- Holds a worm and wheel in grease and carries the drive motor, inside a crawler body.
- Datum: the wheel's axis and mid-plane; x forward, y along the axis, z up.
- Wheel: 48.8 mm across, 12 wide, 26 mm hub to y = 24, on a 15 mm shaft that the body carries.
- Worm: along x at z = 31.5, 21 mm across. Bearings: 28 × 7 mm behind, inner face at x = −18.5; 16 × 5 mm in front, from x = 14.
- Motor: 42 mm, face at x = −30.5, M4 holes on a 35 mm circle.
- Body pads: z = −15, at x = −72.5 and −45.5, each 14 mm long, from y = −8 to 14.
- Room: floor hollow of 29.5 mm radius about the wheel; cover of 25 mm radius about the worm, to x = 22.
- Spur gears run beside it, faces at y = −11, teeth up to z = 15.
- Loads: 840 N worm thrust both ways, 19 N m wheel torque.
- 150 a year.

The body carries the wheel's shaft, so one block on the pads holds both worm bearings 31.5 mm above it. At 150 a year it is milled from 6061.

The block is 27 mm wide. The wheel enters from the side into a 50 mm room, 0.6 mm clear all round. A 51 mm recess takes a pressed plug. Beside the spur gears the wall is cut back 3 mm, which leaves a 3 mm web and 0.5 mm of air.

The worm goes in from the motor's end: a 28 mm bore, then 22 mm past the thread, then 16 mm at the front. The shoulder between the first two takes the forward thrust. The 28 mm bore is 12 mm deep, so a ring behind the bearing can centre the motor and pass the backward thrust to its face.

Two ears take the motor's side screws and stay within the 25 mm cover. A foot, 14 mm thick, reaches back under the motor to the pads, with two M5 screws and two 4 mm dowels.

The model, in FreeCAD:

```python
"""Gear case. Packed with grease, and shut by the plug, the worm's two sealed bearings and the narrow gaps round the wheel's shaft and hub.
Drawn at its place in the crawler: the brief's datum, the middle of the wheel, lies at x = 92.5, y = 8, z = 106."""

import FreeCAD as App
import Part
from FreeCAD import Vector

CLEAR = {3: 3.4, 4: 4.5, 5: 5.5, 6: 6.6}  # clearance holes, medium
EDGE = 0.5  # lead-in chamfer of shafts and bores
DOWEL_FIT = 0.02
BEARING_6902 = (15, 28, 7)
BEARING_688 = (8, 16, 5)
SHAFT_X, SHAFT_Z = 92.5, 106  # the wheel's shaft
MOTOR_X = 62
MOTOR_SCREW_R = 17.5
WORM_RATIO = 30
WORM_M = 1.5
WORM_D = 18
WORM_Y = 8
WORM_CENTRES = (WORM_M * WORM_RATIO + WORM_D) / 2
WORM_Z = SHAFT_Z + WORM_CENTRES
WORM_ROOM, THRUST_X, TOWER_WALL_X = 22, 74, 106  # the worm's bore, from the thrust bearing's shoulder to the front wall
CASE_R, CASE_W, TOWER_X, TOWER_Z, RELIEF_Y, RELIEF_Z, CASE_FILLET = 28, 27, 112.5, 154.5, -2.5, 124, 5.5
CASE_Y0, CASE_Y1 = WORM_Y - CASE_W / 2, WORM_Y + CASE_W / 2
CASE_ROOM, CASE_PLUG, SHAFT_GAP, CASE_EAR = (50, 21), (51, 4.5), 0.3, (14, 18, 43)  # the ears' thickness, height and span
CASE_Z = 91
CASE_FOOT_X = 12
CASE_FOOT_T = 14
CASE_PADS = (20, 47)
CASE_DOWEL_Y = 17
CASE_DOWEL = 4
SHAFT_D = 15
X = Vector(1, 0, 0)
Y = Vector(0, 1, 0)
Z = Vector(0, 0, 1)
ENDS = (1, -1)


def span(x0, x1, y0, y1, z0, z1):
    return Part.makeBox(x1 - x0, y1 - y0, z1 - z0, Vector(x0, y0, z0))


def seat(point, direction, d, depth, lead=EDGE):
    """A flat-bottomed bore with its lead-in, from point along direction."""
    mouth = Part.makeCone(d / 2 + lead, d / 2, lead, point, direction)
    bore = Part.makeCylinder(d / 2, depth - lead, point + direction * lead, direction)
    return mouth.fuse(bore)


def case_body():
    """The gear case seen from the side: round about the wheel, a tower for the worm, and a foot under the motor."""
    foot = CASE_Z + CASE_FOOT_T
    points = [(CASE_FOOT_X, CASE_Z), (SHAFT_X, CASE_Z), (TOWER_X, SHAFT_Z), (TOWER_X, TOWER_Z), (MOTOR_X, TOWER_Z), (MOTOR_X, foot), (CASE_FOOT_X, foot)]
    outline = Part.makePolygon([Vector(x, CASE_Y0, z) for x, z in points + points[:1]])
    tower = Part.Face(outline).extrude(Y * CASE_W)
    drum = Part.makeCylinder(CASE_R, CASE_W, Vector(SHAFT_X, CASE_Y0, SHAFT_Z), Y)
    body = drum.fuse(tower).removeSplitter()
    # the inner corners: edges that run across the case, centred on its width
    corners = []
    for e in body.Edges:
        c = e.CenterOfMass
        if abs(c.y - WORM_Y) < 0.01 and CASE_FOOT_X + 1 < c.x < SHAFT_X + CASE_R - 1 and c.z < TOWER_Z - 1:
            corners.append(e)
    return body.makeFillet(CASE_FILLET, corners)


MOTOR_SCREWS = [WORM_Y + side * MOTOR_SCREW_R for side in ENDS]

case = case_body()
case = case.cut(span(CASE_FOOT_X, SHAFT_X + CASE_R, CASE_Y0, RELIEF_Y, SHAFT_Z - CASE_R, RELIEF_Z))  # room for the spur gears
ears = span(MOTOR_X, MOTOR_X + CASE_EAR[0],
            WORM_Y - CASE_EAR[2] / 2, WORM_Y + CASE_EAR[2] / 2,
            WORM_Z - CASE_EAR[1] / 2, WORM_Z + CASE_EAR[1] / 2)
case = case.fuse(ears).removeSplitter()

side = Vector(SHAFT_X, CASE_Y1, SHAFT_Z)
tools = [
    seat(side, -Y, *CASE_ROOM, 0.1),
    seat(side, -Y, *CASE_PLUG),
    seat(Vector(SHAFT_X, RELIEF_Y, SHAFT_Z), Y, SHAFT_D + SHAFT_GAP, CASE_W),
    seat(Vector(MOTOR_X, WORM_Y, WORM_Z), X, BEARING_6902[1], THRUST_X - MOTOR_X),
    seat(Vector(THRUST_X, WORM_Y, WORM_Z), X, WORM_ROOM, TOWER_WALL_X - THRUST_X),
    seat(Vector(TOWER_X, WORM_Y, WORM_Z), -X, BEARING_688[1], TOWER_X - TOWER_WALL_X),
]
tools += [Part.makeCylinder(CLEAR[4] / 2, CASE_EAR[0], Vector(MOTOR_X, y, WORM_Z), X) for y in MOTOR_SCREWS]
tools += [Part.makeCylinder(CLEAR[5] / 2, CASE_FOOT_T, Vector(x, WORM_Y, CASE_Z), Z) for x in CASE_PADS]
tools += [Part.makeCylinder((CASE_DOWEL + DOWEL_FIT) / 2, CASE_FOOT_T, Vector(x, CASE_DOWEL_Y, CASE_Z), Z) for x in CASE_PADS]
for tool in tools:
    case = case.cut(tool)

result = case.removeSplitter()
Part.show(result)
```
